We need the intermediate gear for a rover's closed wheel drive. It passes torque between equal neighbours at 1:1 and runs free on a fixed pin.

Neighbours: spur gears of module 2, 26 teeth, 20°, at 52 mm centres, with tooth faces from 1 to 9 mm above the case's pad, which is the datum. A sealed ball bearing 10 x 22 x 6 sits from 2 to 8 mm; its outer ring turns with your gear. Below the bearing, a fixed boss of 13.5 mm diameter rises from the pad to the inner ring. The cover lies at 10 mm. The room is 58 mm wide.

Torque is 6 N m at most, in both directions, at 24 rpm. The case is greased and sealed. Keep the weight down. Quantity: 32 a year.

At the 26 mm pitch radius, 6 N m puts 231 N on a tooth. With the 8 mm face and a form factor of 0.34 that is 42 MPa, so aluminium is strong enough and light. I choose 7075-T6, hobbed and then hard anodised, because bare aluminium flanks would wear on each other.

The bearing is pressed into a 21.985 mm seat from the open side and stops on a 1 mm lip. The lip's 19 mm bore clears the fixed boss and touches only the outer ring. A 0.5 mm lead-in starts the bearing square. The seat is masked during anodising, because a coat of 0.05 mm would close it by 0.05 mm and pinch the bearing.

The gear is 8 mm wide, so it keeps 1 mm from both pad and cover. Each tooth is thinned by 0.12 mm for backlash. Between seat and tooth roots 12.5 mm of solid metal remains. Seat and blank are turned in one chucking, and the blank is centred by its seat for hobbing, which keeps the teeth true to the bearing.

CAD program (CadQuery, mm):

```python
"""Idler gear. Its z = 0 is the lower face, 1 mm above the case's pad; PAD_H, GEAR_Z and IDLER_BRG_Z count from the back of the case, 9 mm below the pad."""

import math
import cadquery as cq

LEAD = 0.5
BRG_OD = 22
BRG_W = 6
BRG_SEAT = BRG_OD - 0.015
GEAR_M, GEAR_N, GEAR_W, BACKLASH = 2, 26, 8, 0.12
PAD_H = 9
GEAR_Z = PAD_H + 1
IDLER_BRG_Z = GEAR_Z + (GEAR_W - BRG_W) / 2
IDLER_LIP_D = 19


def polar(r, angle):
    return r * math.cos(math.radians(angle)), r * math.sin(math.radians(angle))


def gear_outline(module, teeth, backlash):
    """Closed outline of a 20 degree involute spur gear with a tooth on +x."""
    pitch_r, pressure = module * teeth / 2, math.radians(20)
    base_r, tip_r, root_r = pitch_r * math.cos(pressure), pitch_r + module, pitch_r - 1.25 * module

    def half_tooth(r):
        roll = math.acos(min(base_r / r, 1))
        return math.degrees((math.pi * module - 2 * backlash) / 4 / pitch_r + math.tan(pressure) - pressure - math.tan(roll) + roll)

    foot_r = max(base_r, root_r + 0.4 * module)
    flank = [(root_r, half_tooth(foot_r) + math.degrees(0.22 * module / root_r))]
    flank += [(r, half_tooth(r)) for r in (foot_r + (tip_r - foot_r) * k / 4 for k in range(5))]

    outline = cq.Workplane("XY").moveTo(*polar(root_r, -flank[0][1]))
    for k in range(teeth):
        middle = 360 * k / teeth
        rising = [polar(r, middle - a) for r, a in flank]
        falling = [polar(r, middle + a) for r, a in flank[::-1]]
        outline = (
            outline.spline(rising[1:], includeCurrent=True)
            .threePointArc(polar(tip_r, middle), falling[0])
            .spline(falling[1:], includeCurrent=True)
            .threePointArc(polar(root_r, middle + 180 / teeth), polar(root_r, middle + 360 / teeth - flank[0][1]))
        )
    return outline.close()


lip = IDLER_BRG_Z - GEAR_Z
bore = (
    cq.Workplane("XZ")
    .polyline([
        (0, 0),
        (IDLER_LIP_D / 2, 0),
        (IDLER_LIP_D / 2, lip),
        (BRG_SEAT / 2, lip),
        (BRG_SEAT / 2, GEAR_W - LEAD),
        (BRG_SEAT / 2 + LEAD, GEAR_W),
        (0, GEAR_W),
    ])
    .close()
    .revolve(360, (0, 0), (0, 1))
)

result = gear_outline(GEAR_M, GEAR_N, BACKLASH).extrude(GEAR_W).cut(bore)
```
